A sprung drive wheel runs under an arch of 1.5 mm aluminium 5052 sheet, open on its inner side. Close that side, so that fingers, grit and splashes can't reach the inside of the machine.

Heights are from the floor. The arch is 197 mm wide inside, its ceiling is at 193.5 mm, and both upper corners have an inside radius of 90 mm. It stands on a plate whose top is at 66 mm.

The wheel's shaft, 20 mm in diameter, passes through the middle at 85 mm. It drops 10 mm and rises 15, and must still be free at a rise of 20. The shaft's clamp ends 2 mm inboard of the arch's inner edge, and the tyre begins 5 mm outboard of that edge.

Arch and wall come down together over a wheel that is already fitted. We build 240 a year.

Only 7 mm lies between clamp and tyre, so the wall has to be one flat sheet. I laser cut it from 1.5 mm 5052, the same alloy and thickness as the arch, and weld it in flush with the arch's inner edge. That leaves 2 mm to the clamp and 3.5 mm to the tyre. Both are coated together after welding.

The outline follows the inside of the arch: 197 mm wide, with 90 mm corners. Its foot stays 0.5 mm above the plate, so that the arch's own feet seat first.

The shaft passes through a slot 24 mm wide, which gives it 2 mm on each side. The slot is open at the bottom, because the guard is lowered over the shaft. Its round upper end reaches 117 mm. At the full 15 mm of rise 7 mm remains above the shaft, and it would first touch at 22 mm.

The wall alone doesn't keep out grit and splashes: with the shaft at 85 mm, the slot is open for 22 mm above it and 8.5 mm below it. The tyre, 3.5 mm away, keeps fingers out, but not dirt or water. So I ask the clamp's designer for a shield of 1 mm aluminium on the face toward the wheel: 50 mm wide, with a 21 mm hole for the shaft, and reaching 55 mm above the shaft's middle and 40 mm below. It is bonded on before the shaft goes in, and only above the clamp's split, so that the cap below can still be tightened. It moves with the shaft, covers the slot from the full drop to the full rise, and leaves 1 mm to the wall. Its lower end passes through the plate's opening under the clamp, which is 60 mm wide.

That opening still lets grit and splashes up from below, behind the shield. So I ask the plate's designer to close it with a pan of 1.5 mm aluminium with a 5 mm drain hole, screwed under the plate once the shaft is clamped. The pan's floor lies at 32 mm, as the shield hangs down to 35 mm at the full drop. Its side toward the wheel stands in line with the wall, reaches up to the wall's foot, 59 mm wide where it passes through the opening, and carries the slot on down to 62 mm. That is 3 mm below the shaft at the full drop, and 2 mm above the shield's lower end at the full rise. The model below has only the wall, which suits both. Until shield and pan are fitted, grit and splashes still get in, so no machine should leave without them.

The part in CadQuery (millimetres):

```python
"""Guard wall. Welded into the inner edge of a guard; the motor's shaft rises and falls in its slot, and never meets its end."""

import cadquery as cq

PANEL_T = 1.5
PLATE_T = 3
TYRE_D = 170
AXLE_Z = TYRE_D / 2
FLOOR_Z = 63
FLOOR_TOP = FLOOR_Z + PLATE_T
RISE = 15
GUARD_W = 62
GUARD_Y = 100
GUARD_TOP = 195
GUARD_SLOT = 24  # the shield on the shaft's clamp must cover it
GUARD_SPARE = 5


def beside(x, z):
    """Upright and lengthwise at x, centred at height z, drawn in y and z; it extrudes toward the right."""
    return cq.Workplane("YZ", origin=(x, 0, z))


y, foot, top, r = GUARD_Y - PANEL_T, FLOOR_TOP + 0.5, GUARD_TOP - PANEL_T, TYRE_D / 2 + 5

wall = (
    beside(-GUARD_W / 2, (foot + top) / 2)
    .rect(2 * y, top - foot)
    .extrude(PANEL_T)
    .edges("|X and >Z")
    .fillet(r)
)
slot = (
    beside(-GUARD_W / 2, AXLE_Z + RISE + GUARD_SPARE - 30)
    .slot2D(60 + GUARD_SLOT, GUARD_SLOT, 90)
    .extrude(6, both=True)
)

result = wall.cut(slot)
```
